Three slurry pumps sit in a box on the rear wall of a wet chamber. This part closes the box's left side and underside.

From the front plate's lower left corner (x right, z up), and its rear face (y back):

- Front plate: its edge to be closed runs (0, 440), (0, 95), (67, 95), (67, 0), (349, 0). It carries the pumps, 1.3 kg each.
- Rear wall: at y 105.
- A second cover closes top and right; inner faces at z 438.1 and x 347.1.
- Two bought hose plugs, each for a 26 mm hole in sheet, with a 32 mm head: one facing left at x 67, y 52, z 35; one facing down at x 195, y 48.
- A leaking pump must not fill the box. The basin lies below.
- Slurry of pH 2 to 11, spray from outside.
- 30 machines a year, one in each.

All four faces come from one strip of 1.9 mm stainless 304, laser cut and folded three times. Separate plates would add three welded corners, each of which could leak. The strip is welded to the front plate and the rear wall, and shares the pumps' 38 N with the other cover.

The sheet lies inside the front plate's outline, so the plate's edge covers it. It stops at z 438.1 and x 347.1, where it meets the inner faces of the other cover.

The shortest leg between bends is 67 mm, which a press brake reaches easily. The middle bend goes the opposite way to the other two.

Both 26 mm plug holes are cut in the flat blank. An 8 mm drain hole lies 40 mm to the right of the lower plug, clear of its head, and lets a leak drip into the basin.

The model, in build123d:

```python
"""Pump box step. Here y starts at the front plate's front face, 1.9 ahead of the brief's datum; x and z are the brief's."""

import math
from build123d import *

RIGHT = (1, 0, 0)
REAR = (0, 1, 0)
UP = (0, 0, 1)
DOWN = (0, 0, -1)
CUT = Mode.SUBTRACT
SKIN = 1.9
STANDPIPE_BORE = 26
STANDPIPE_SPOTS = [(-200, -348, 0), (-505, -410, 0), (386, 200, 0)]
PLATEN_Y = -50
LIFT_PLATE_YS = (123, 142)
GUIDE = {20: dict(w=20, h=17.5, high=30, wide=44, long=78, holes=(32, 36), d=5), 25: dict(w=23, h=22, high=36, wide=48, long=84, holes=(35, 35), d=6)}  # ISO 12090-1
SADDLE_T = 32
SADDLE_Y = LIFT_PLATE_YS[1] + GUIDE[20]["high"]
RAIL_PAD_T = 18
BEAM_D = 203.2
COLUMN = 152.4
RAIL_SEAT_Y = PLATEN_Y + SADDLE_Y + SADDLE_T + GUIDE[25]["high"]
BEAM_FACE = RAIL_SEAT_Y + RAIL_PAD_T
COLUMN_FACE = BEAM_FACE + BEAM_D - COLUMN
PUMP_BOX_Y, PUMP_BOX_XS, PUMP_BOX_ZS = 150, (191, 258, 540), (1180, 1275, 1620)
PUMP_BOX = Pos(PUMP_BOX_XS[0], PUMP_BOX_Y, PUMP_BOX_ZS[0])
TUBE_Y = 204
TUBE_Z = 1215
BOX_SEALS = [Pos(PUMP_BOX_XS[1], TUBE_Y, TUBE_Z) * Rot(0, -90, 0), Pos(*STANDPIPE_SPOTS[2][:2], PUMP_BOX_ZS[0]) * Rot(180, 0, 0)]


def ends(size):
    """From and to; a single size lies about the middle."""
    return tuple(sorted(size)) if isinstance(size, tuple) else (-size / 2, size / 2)


def rounded_path(corners, close=False):
    """Lines and arcs through corners (u, v), (u, v, radius) or (u, v, -chamfer)."""
    spots, edges, runs = [Vector(*c[:2]) for c in corners], [], []
    for k, (corner, spot) in enumerate(zip(corners, spots)):
        if len(corner) < 3 or not corner[2]:
            runs.append((spot, None, spot))
            continue
        a, b = (spots[k - 1] - spot).normalized(), (spots[(k + 1) % len(spots)] - spot).normalized()
        if corner[2] < 0:
            runs.append((spot - a * corner[2], None, spot - b * corner[2]))
            continue
        half = math.acos(a.dot(b)) / 2
        reach = corner[2] / math.tan(half)
        runs.append((spot + a * reach, spot + (a + b).normalized() * corner[2] * (1 / math.sin(half) - 1), spot + b * reach))
    for k, (start, middle, end) in enumerate(runs):
        if middle is not None:
            edges.append(Edge.make_three_point_arc(start, middle, end))
        elif start != end:
            edges.append(Edge.make_line(start, end))
        following = runs[(k + 1) % len(runs)][0]
        if (close or k < len(runs) - 1) and (following - end).length > 1e-6:
            edges.append(Edge.make_line(end, following))
    return Wire(edges)


def prism(corners, axis, span, mode=Mode.ADD):
    """An outline extruded along x (y, z), y (x, z) or z (x, y)."""
    a, b = ends(span)
    plane, way = {"x": (Plane.YZ.offset(a), RIGHT), "y": (Plane.XZ.offset(-a), REAR), "z": (Plane.XY.offset(a), UP)}[axis]
    return extrude(plane * Face(rounded_path(corners, True)), amount=b - a, dir=way, mode=mode)


def rounds(points, way, d, length, mode=Mode.ADD, sides=0):
    """Circles (or polygons, d across flats) at the points, extruded along way."""
    with BuildSketch(*[Plane(p, z_dir=way) for p in points]) as circles:
        RegularPolygon(d / 2, sides, major_radius=False) if sides else Circle(d / 2)
    return extrude(circles.sketch, amount=length, dir=way, mode=mode)


def holes(points, way, d, depth, sides=0):
    return rounds(points, way, d, depth, CUT, sides)


def folded(path, t, axis, span):
    """Sheet that lies to the left of the path; its bends have an inside radius of t, or of the corner's third number."""
    spots = [Vector(*c[:2]) for c in path]
    ways = [(b - a).normalized() for a, b in zip(spots, spots[1:])]
    near, far = [], []
    for corner, spot, a, b in zip(path, spots, ways[:1] + ways, ways + ways[-1:]):
        r, turn = corner[2] if len(corner) > 2 else t, a.cross(b).Z
        other = spot + Vector(-a.Y - b.Y, a.X + b.X) * (t / (1 + a.dot(b)))
        radii = (0, 0) if abs(turn) < 1e-9 else (r + t, r) if turn > 0 else (r, r + t)
        near.append((spot.X, spot.Y, radii[0]))
        far.append((other.X, other.Y, radii[1]))
    return prism(near + far[::-1], axis, span)


def spot(place, point=(0, 0, 0), seen_from=Location()):
    """Where a point of a placed piece lies, in the machine or in another piece."""
    return tuple(round(v, 6) for v in (seen_from.inverse() * place * Pos(point)).position)


def heading(place, way, seen_from=Location()):
    return tuple(round(b - a, 6) for a, b in zip(spot(place, seen_from=seen_from), spot(place, way, seen_from)))


BOX_STEP_X, BOX_W = [x - PUMP_BOX_XS[0] for x in PUMP_BOX_XS[1:]]
BOX_STEP_Z, BOX_H = [z - PUMP_BOX_ZS[0] for z in PUMP_BOX_ZS[1:]]
BOX_YS = SKIN, COLUMN_FACE - SKIN - PUMP_BOX_Y

with BuildPart() as part:
    folded([(0, BOX_H - SKIN), (0, BOX_STEP_Z), (BOX_STEP_X, BOX_STEP_Z), (BOX_STEP_X, 0), (BOX_W - SKIN, 0)], SKIN, "y", BOX_YS)
    for seal in BOX_SEALS:
        holes([spot(seal, seen_from=PUMP_BOX)], heading(seal, DOWN), STANDPIPE_BORE, SKIN)
    holes([spot(BOX_SEALS[1], (40, 0, 0), PUMP_BOX)], UP, 8, SKIN)  # drain

result = part.part
```
